The index and middle fingers work an eyelash curler through this part, while the thumb holds the other handle. Datum: centre of its top face, between the two lever wires; z up the wires, fingers at +x, the other handle at -x. Millimetres.

- Wires: 2.3 diameter, axes at y = ±1.15, entering 37 deep. Each one's last 3 is flattened to 4.5 in x by 0.9. The part must not turn or slide on them.
- A 0.6 spring wire lies in the groove between them on the -x side. Its tip enters 2.7 deep and needs holding sideways and from behind.
- Index finger: enclosed opening of at least 19 × 13. Middle finger: a rest just below, open to the side.
- Length: up to 65. The other handle's face is about 20 away at the top.
- Load: 10 N toward -x.
- Skin, make-up, alcohol. Colour black.
- 500,000 a year.

Moulding the grip straight on to the wires fixes it without glue or a fitting step. Two wires side by side stop it turning, and the plastic locks behind their flattened ends. ABS gives a smooth black surface; its resistance to alcohol under stress has to be tested.

The block is 8.6 mm wide and about 7.6 mm thick, which leaves 1.5 mm of plastic over the wires. It thins by 2° a side toward the fingers.

The index loop opens 22 × 15 mm inside a rim of about 3.25 mm. Below it an open hook of 7.5 mm radius, with a 4.2 mm lip, takes the middle finger. The whole grip is 55.5 mm long.

The mould parts on the plane between the wires, with 1.5° of draft to each side, and the outer edges are rounded to 1.5 mm for the skin. A pocket 1 mm wide and 3 mm deep, with a 15° lead-in, takes the spring's tip. The block is solid, so it may sink slightly where it is thickest.

The part in FreeCAD (millimetres):

```python
"""Finger grip."""

import FreeCAD as App
import Part
from FreeCAD import Vector
from math import atan2, cos, degrees, hypot, radians, sin, sqrt, tan

WIRE_D = 2.3
FLAT_T, FLAT_W, FLAT_BLEND = 0.4 * WIRE_D, 1.96 * WIRE_D, 1.2 * WIRE_D  # where the wire is pressed flat
LEVER_TAIL = 37
SPADE_L = 3
GRIP_W, GRIP_T, GRIP_TAPER = 8.6, 7.6, 2
GRIP_EDGE, GRIP_CORNER, NECK_R = 1.5, 2, 3.5
LOOP_X, LOOP_Z = 10.6, -22
FINGER_LOOP, FINGER_OPENING = (28.5, 21.5, 23, 9), (22, 15, 21, 6)
HOOK_X, HOOK_R, HOOK_T, HOOK_BACK_R = 8.2, 7.5, 4.2, 11
GATE_Z, GATE_D, GATE_H = -20, 2, 0.15  # the gate mark
DRAFT = 1.5  # to each side of the parting
POCKET_X, POCKET_W, POCKET_DEPTH, POCKET_LEAD = 1.4, 1, 3, 15  # for the spring's tip


def flattened(length):
    """A wire's end pressed flat, from its tip at z = 0 up to where it is round again."""
    neck = length + FLAT_BLEND
    blend = Part.makeCone(hypot(FLAT_W, FLAT_T) / 2, WIRE_D / 2, FLAT_BLEND, Vector(0, 0, length))
    x = -FLAT_W / 2
    wedge = Part.Face(
        Part.makePolygon(
            [
                Vector(x, -FLAT_T / 2, length),
                Vector(x, FLAT_T / 2, length),
                Vector(x, WIRE_D / 2, neck),
                Vector(x, -WIRE_D / 2, neck),
                Vector(x, -FLAT_T / 2, length),
            ]
        )
    ).extrude(Vector(FLAT_W, 0, 0))
    flat = Part.makeBox(FLAT_W, FLAT_T, length, Vector(x, -FLAT_T / 2, 0))
    return blend.common(wedge).fuse(flat).removeSplitter()


def oval(length, width, flank, corner):
    """The points down an oval's right side where its arcs meet."""
    centre = flank - width / 2
    y = length / 2 - corner
    reach = sqrt((flank - corner) ** 2 - y**2)
    scale = flank / (flank - corner)
    return [
        (reach - centre, length / 2),
        (reach * scale - centre, y * scale),
        (reach * scale - centre, -y * scale),
        (reach - centre, -length / 2),
    ]


def drafted(start, path, draft):
    """The solid inside a clockwise path of lines and tangent arcs, from the parting to y = -GRIP_T."""
    sides = []
    here = Vector(start[0], 0, start[1])
    heading = Vector(1, 0, 0)
    for kind, (x, z) in path:
        there = Vector(x, 0, z)
        chord = there - here
        if kind == "line":
            heading = Vector(chord).normalize()
        inward = Vector(heading.z, 0, -heading.x)
        slope = Part.makeLine(here, here + inward * (GRIP_T * tan(radians(draft))) + Vector(0, -GRIP_T, 0))
        if kind == "line":
            sides.append(slope.extrude(chord))
        else:
            centre = here + inward * (chord.dot(chord) / (2 * chord.dot(inward)))
            turn = 2 * atan2(chord.dot(inward), chord.dot(heading))
            sides.append(slope.revolve(centre, Vector(0, 1, 0), degrees(turn)))
            heading = heading * cos(turn) + inward * sin(turn)
        here = there

    ends = []
    for y in (0, -GRIP_T):
        rim = [edge for side in sides for edge in side.Edges if abs(edge.CenterOfMass.y - y) < 1e-6]
        ends.append(Part.Face(Part.Wire(rim)))
    skin = Part.makeCompound(sides + ends)
    skin.sewShape()
    return Part.makeSolid(skin.Shells[0])


def tails(depth):
    """The two wires that a grip is moulded round: side by side they keep it from turning, and their spades from pulling off."""
    wire = Part.makeCylinder(WIRE_D / 2, depth, Vector(0, 0, SPADE_L + FLAT_BLEND))
    tail = flattened(SPADE_L).fuse(wire)
    return [tail.translated(Vector(0, side * WIRE_D / 2, -depth)) for side in (-1, 1)]


def pocket():
    """Keeps the spring's tip in the groove between the wires."""
    mouth = POCKET_X + POCKET_DEPTH * tan(radians(POCKET_LEAD))
    corners = [(0, 0), (-mouth, 0), (-POCKET_X, -POCKET_DEPTH), (0, -POCKET_DEPTH), (0, 0)]
    outline = Part.makePolygon([Vector(x, -POCKET_W / 2, z) for x, z in corners])
    return Part.Face(outline).extrude(Vector(0, POCKET_W, 0))


half, top, foot = GRIP_W / 2, LOOP_Z + FINGER_LOOP[0] / 2, LOOP_Z - FINGER_LOOP[0] / 2
end = foot - 2 * HOOK_R - HOOK_T

loop = [(LOOP_X + x, LOOP_Z + z) for x, z in oval(*FINGER_LOOP)]
grip = drafted(
    (-half + GRIP_CORNER, 0),
    [
        ("line", (half - GRIP_CORNER, 0)),
        ("arc", (half, -GRIP_CORNER)),
        ("line", (half, top + NECK_R)),
        ("arc", (half + NECK_R, top)),
        ("line", loop[0]),
        ("arc", loop[1]),
        ("arc", loop[2]),
        ("arc", loop[3]),
        ("line", (HOOK_X, foot)),
        ("arc", (HOOK_X, foot - 2 * HOOK_R)),
        ("arc", (HOOK_X, end)),
        ("line", (-half + HOOK_BACK_R, end)),
        ("arc", (-half, end + HOOK_BACK_R)),
        ("line", (-half, -GRIP_CORNER)),
        ("arc", (-half + GRIP_CORNER, 0)),
    ],
    DRAFT,
)

right = oval(*FINGER_OPENING)
left = [(-x, z) for x, z in reversed(right)]
opening = drafted(
    left[3],
    [
        ("line", right[0]),
        ("arc", right[1]),
        ("arc", right[2]),
        ("arc", right[3]),
        ("line", left[0]),
        ("arc", left[1]),
        ("arc", left[2]),
        ("arc", left[3]),
    ],
    -DRAFT,
).translated(Vector(LOOP_X, 0, LOOP_Z))
grip = grip.cut(opening)

# the grip gets thinner towards the loop
waste = Part.makeBox(-4 * end, GRIP_T, -4 * end, Vector(2 * end, -1.5 * GRIP_T, 2 * end))
grip = grip.cut(waste.rotated(Vector(0, 0, 0), Vector(0, 0, 1), GRIP_TAPER))
outside = min(grip.Faces, key=lambda face: face.CenterOfMass.y)
grip = grip.makeFillet(GRIP_EDGE, outside.Edges)
grip = grip.fuse(grip.mirror(Vector(0, 0, 0), Vector(0, 1, 0)))

gate = Part.makeCylinder(  # gate mark
    GATE_D / 2, 2 * GATE_H, Vector(-half - GATE_H, 0, GATE_Z), Vector(1, 0, 0)
)
grip = grip.fuse(gate)

result = grip.cut([*tails(LEVER_TAIL), pocket()])
Part.show(result)
```
